Five identical gears form a reduction chain in a toy gearbox: 25,000 a year. They run loose on two fixed 2 mm steel shafts, 9.625 mm apart, three on one and two on the other. Each drives the next one, on the other shaft. A 10-tooth pinion, module 0.5, 20 degrees, profile shift 0.25, drives the first.

Neighbours on a shaft stand against each other and turn at different speeds. The two-gear row starts 2.5 mm further from the common end plate, so that the wheels interleave.

A 16-tooth sliding gear, shifted 0.25 and 3.8 mm wide, takes the drive from any of the three wheels on the first shaft, at 11.125 mm centres. Its stops are 5.3 mm apart, the middle one centred on the middle wheel. It must cover each wheel fully, allowing for 0.3 mm bevels at its ends, and must leave one wheel before it reaches the next. Two gears of the chain together must slow the drive at least five times. The slowest wheel sees about 22 N at its teeth in an overload.

The centres settle the teeth: 28 on the wheel and 10 on the pinion, the latter with a profile shift of 0.25. Each gear slows the drive 2.8 times, and two together 7.84 times.

Length and face width come from the sliding gear. With an overall length of 5.7 mm and a wheel 1.8 mm wide, the gap between wheels is 3.9 mm, just more than the slider's 3.8. At the outer stops the wheel is 0.4 mm off the slider's middle. Its far edge is then 1.3 mm out, inside the 1.6 mm of full teeth.

The pinion's teeth stop 0.5 mm short of the end. A plain nose, 3.5 mm across, bears on the neighbour, so the rubbing happens at a small radius.

I mould it in acetal, which slides on steel without oil. The 2.1 mm bore has a lead-in at both mouths. The tooth strength at 22 N should be proved on samples.

The model, in CadQuery:

```python
"""Loose gear. 28 teeth with 10 on their back; a gap of the wheel and a tooth of the pinion lie on X."""

from math import acos, cos, degrees, hypot, pi, radians, sin, tan
import cadquery as cq

RUN_BORE = 2.1
BORE_LEAD, BORE_FLARE = 0.3, 0.18  # depth and width of the lead-in at a bore's mouth
MODULE, PRESSURE_ANGLE = 0.5, 20
THINNING, ROOT_FILLET = 0.04, 0.15  # of each tooth
PROFILE_SHIFT, UNSHIFTED_TEETH = 0.25, 17  # in modules, on gears of fewer teeth than this
WHEEL_TEETH = 28
STEP_TEETH = 10
GEAR_FACE, GEAR_L, GEAR_NOSE_D, GEAR_NOSE_L = 1.8, 5.7, 3.5, 0.5


def mesh_radius(teeth):
    """The pitch radius with the profile shift: the teeth reach one module beyond it."""
    return MODULE * (teeth / 2 + (PROFILE_SHIFT if teeth < UNSHIFTED_TEETH else 0))


def toward(point, distance, angle):
    return (point[0] + distance * cos(radians(angle)), point[1] + distance * sin(radians(angle)))


def toothed_disc(teeth, length, turn=0, thinning=THINNING):
    """Involute teeth, radial below the base circle and rounded at the root; a tooth's middle lies at the angle turn."""
    pitch_r = MODULE * teeth / 2
    base_r = pitch_r * cos(radians(PRESSURE_ANGLE))
    tip_r, root_r = mesh_radius(teeth) + MODULE, mesh_radius(teeth) - 1.25 * MODULE
    middle_r = (base_r + tip_r) / 2
    thickness = pi * MODULE / 2 + 2 * (mesh_radius(teeth) - pitch_r) * tan(radians(PRESSURE_ANGLE)) - thinning

    def half_angle(r):
        roll, at_pitch = acos(min(base_r / r, 1)), radians(PRESSURE_ANGLE)
        return degrees(thickness / (2 * pitch_r) + tan(at_pitch) - at_pitch - tan(roll) + roll)

    def flank(r, side, angle):
        return toward((0, 0), r, angle + side * half_angle(r))

    pitch_angle = 360 / teeth
    outline = cq.Workplane("XY").moveTo(*flank(root_r, -1, turn))
    for i in range(teeth):
        angle = turn + i * pitch_angle
        outline = (
            outline.lineTo(*flank(base_r, -1, angle))
            .threePointArc(flank(middle_r, -1, angle), flank(tip_r, -1, angle))
            .threePointArc(toward((0, 0), tip_r, angle), flank(tip_r, 1, angle))
            .threePointArc(flank(middle_r, 1, angle), flank(base_r, 1, angle))
            .lineTo(*flank(root_r, 1, angle))
            .threePointArc(
                toward((0, 0), root_r, angle + pitch_angle / 2),
                flank(root_r, -1, angle + pitch_angle),
            )
        )
    return (
        outline.close()
        .extrude(length)
        .edges("|Z")
        .filter(lambda edge: hypot(edge.Center().x, edge.Center().y) < root_r + ROOT_FILLET / 2)
        .fillet(ROOT_FILLET)
    )


def bore(d, z0, z1):
    """A through bore along Z with a lead-in at both mouths, to be subtracted."""
    r = d / 2
    return (
        cq.Workplane("XZ")
        .polyline([(0, z0), (r + BORE_FLARE, z0), (r, z0 + BORE_LEAD), (r, z1 - BORE_LEAD), (r + BORE_FLARE, z1), (0, z1)])
        .close()
        .revolve(360, (0, 0), (0, 1))
    )


result = (
    toothed_disc(WHEEL_TEETH, GEAR_FACE, 180 / WHEEL_TEETH)
    .union(toothed_disc(STEP_TEETH, GEAR_L - GEAR_NOSE_L))
    .union(cq.Workplane("XY").circle(GEAR_NOSE_D / 2).extrude(GEAR_L))
    .cut(bore(RUN_BORE, 0, GEAR_L))
)
```
